A bench for three rides on a moving deck and stands on six legs of 40 mm square tube. Each leg needs a foot that is welded to its end and held by one M6 button-head screw, whose centre lies 45 mm from the leg's axis, where there is a joist beneath the deck plate. Per leg, riders press down with 500 N and, in a hard swing, lift with up to 200 N. People walk past, so nothing should stand up from the deck without need. 120 feet a year, painted together with the bench.

One flat tab does the job, so I laser-cut it from 6 mm S235 with its hole; no bending or machining follows.

It is 46 mm wide and starts 23 mm behind the leg's axis. That leaves a 3 mm ledge round three sides of the 40 mm tube for the weld. On the fourth side it runs to 63 mm, 18 mm past the screw. The 6.6 mm hole lies 25 mm from the tube's face, which leaves nearly 20 mm between screw head and tube for the key.

A lift of 200 N bends the tab at the tube's face: 200 × 25 = 5 N m on 276 mm³, or 18 MPa. The corners are rounded to 4 mm for passing shoes.

The model, in FreeCAD:

```python
"""Bench foot."""

import FreeCAD as App
import Part
from FreeCAD import Vector

DECK_SCREW = 6
BENCH_TUBE = (40, 40, 3)
TAB_T, TAB_REACH, TAB_END = 6, 45, 18
METRIC = {4: (0.7, 3.3, 4.5), 5: (0.8, 4.2, 5.5), 6: (1, 5, 6.6), 8: (1.25, 6.8, 9), 10: (1.5, 8.5, 11)}
TAB_BACK, TAB_R = BENCH_TUBE[0] / 2 + 3, 4

foot = Part.makeBox(TAB_BACK + TAB_REACH + TAB_END, 2 * TAB_BACK, TAB_T, Vector(-TAB_BACK, -TAB_BACK, 0))
corners = [e for e in foot.Edges if e.BoundBox.ZLength > TAB_T / 2]
foot = foot.makeFillet(TAB_R, corners)
foot = foot.cut(Part.makeCylinder(METRIC[DECK_SCREW][2] / 2, TAB_T + 2, Vector(TAB_REACH, 0, -1)))

result = foot
Part.show(result)
```
